A robot arm stands on a pedestal, and this part joins the two. Below it is a square steel tube, 300 mm across with an 8 mm wall; above it is the arm's flat foot, 384 mm square, with holes for four M16 screws on a 330 mm square and for two 12 mm dowels at (170, -120) and (-170, 120) mm, all measured from the tube's axis. The screws reach 40 mm below the foot. In an emergency stop the arm tips with 3,530 N·m, its waist drive can twist with 1,225 N·m, and after a removal the arm must return to the same place. It is used indoors, and 150 are needed a year.

The part has to be welded to a steel tube and hold threads, so it is S235 plate. A laser cuts the outline and the centre hole; threads and dowel holes are drilled, tapped and reamed, since dowels need a closer fit than a cut edge gives.

At 390 mm square it shows 3 mm round the foot. Tipping about the foot's edge loads two screws with 3,530 / (2 x 0.357) = 4.9 kN each, and 19.05 mm of plate gives an M16 thread 1.2 diameters long. The threads go right through. They lie about 20 mm outside the tube's rounded corners, so the screws can run out 21 mm below. The dowel holes clear the tube by 14 mm. The 200 mm hole in the middle saves 4.7 kg.

The model, in CadQuery:

```python
"""Top plate. Its top face is z = 0."""

import cadquery as cq

PLATE = 19.05
TOP_SIDE, TOP_HOLE = 390, 200
FOOT_BOLTS = 330
FOOT_SCREW = 16
FOOT_PIN, FOOT_PINS = 12, [(170, -120), (-170, 120)]  # they locate the arm

plate = (
    cq.Workplane("XY")
    .rect(TOP_SIDE, TOP_SIDE)
    .extrude(-PLATE)
    .edges("|Z")
    .fillet(20)
    .faces(">Z")
    .workplane(origin=(0, 0, 0))
    .hole(TOP_HOLE)
    .rarray(FOOT_BOLTS, FOOT_BOLTS, 2, 2)
    .hole(FOOT_SCREW)
    .pushPoints(FOOT_PINS)
    .hole(FOOT_PIN)
)

result = plate
```
